One M8 rod and nut must hold down two batteries, and the same piece has to carry the main fuse. Take the rod's axis as zero.

The batteries lie on either side of it in y, with a 12 mm gap between them. Their tops are level, reaching 82 mm each way in x and 203 mm each way in y. The nearest terminals are 16 mm across, at x = 55, y = 32.5 and -32.5. They must stay well clear of metal.

The fuse holder is centred at x = -54, y = -45. Its body is 36 mm wide, and two M5 screws stand 96 mm apart in y, reaching 4 mm below its foot. They must not touch the battery.

Bumps load the rod with 1.5 kN. Battery gas makes the box corrosive. 150 a year.

A single flat plate can bridge the gap and carry the fuse. I cut it from 5 mm S235 and zinc plate it against the battery gas.

The fuse sets two edges. The plate runs 4 mm past the holder's body and 10 mm past its outer screw. On the terminal side it stops at x = 25, which leaves 22 mm to the posts. The result is 101 x 158 mm.

The M5 holes are tapped in the plate itself. The screws reach 4 mm into its 5 mm, so they stay off the battery.

The rod passes a 9 mm hole. If the batteries touched only at the plate's far edges, 1.5 kN would bend it to about 140 MPa beside that hole, still under the steel's 235.

CAD program (FreeCAD, mm):

```python
"""Battery clamp. It also carries the main fuse."""

import FreeCAD as App
import Part
from FreeCAD import Vector

CLAMP_T = 5
FUSE_AT = (-54, -45)
FUSE_HOLDER = (36, 84, 18)
FUSE_PITCH = 96


def screw_pair(middle, pitch):
    return [(middle[0], middle[1] + s * pitch / 2) for s in (-1, 1)]


def oblong(x0, x1, y0, y1, thick, r):
    box = Part.makeBox(x1 - x0, y1 - y0, thick, Vector(x0, y0, 0))
    return box.makeFillet(r, [e for e in box.Edges if e.BoundBox.ZLength > thick / 2])


def holes(shape, d, points=((0, 0),)):
    return shape.cut([Part.makeCylinder(d / 2, CLAMP_T + 2, Vector(x, y, -1)) for x, y in points])


left, near = FUSE_AT[0] - FUSE_HOLDER[0] / 2 - 4, FUSE_AT[1] - FUSE_PITCH / 2 - 10
p = oblong(left, 25, near, 55, CLAMP_T, 6)
p = holes(p, 9)
p = holes(p, 5, screw_pair(FUSE_AT, FUSE_PITCH))  # M5

result = p
Part.show(result)
```
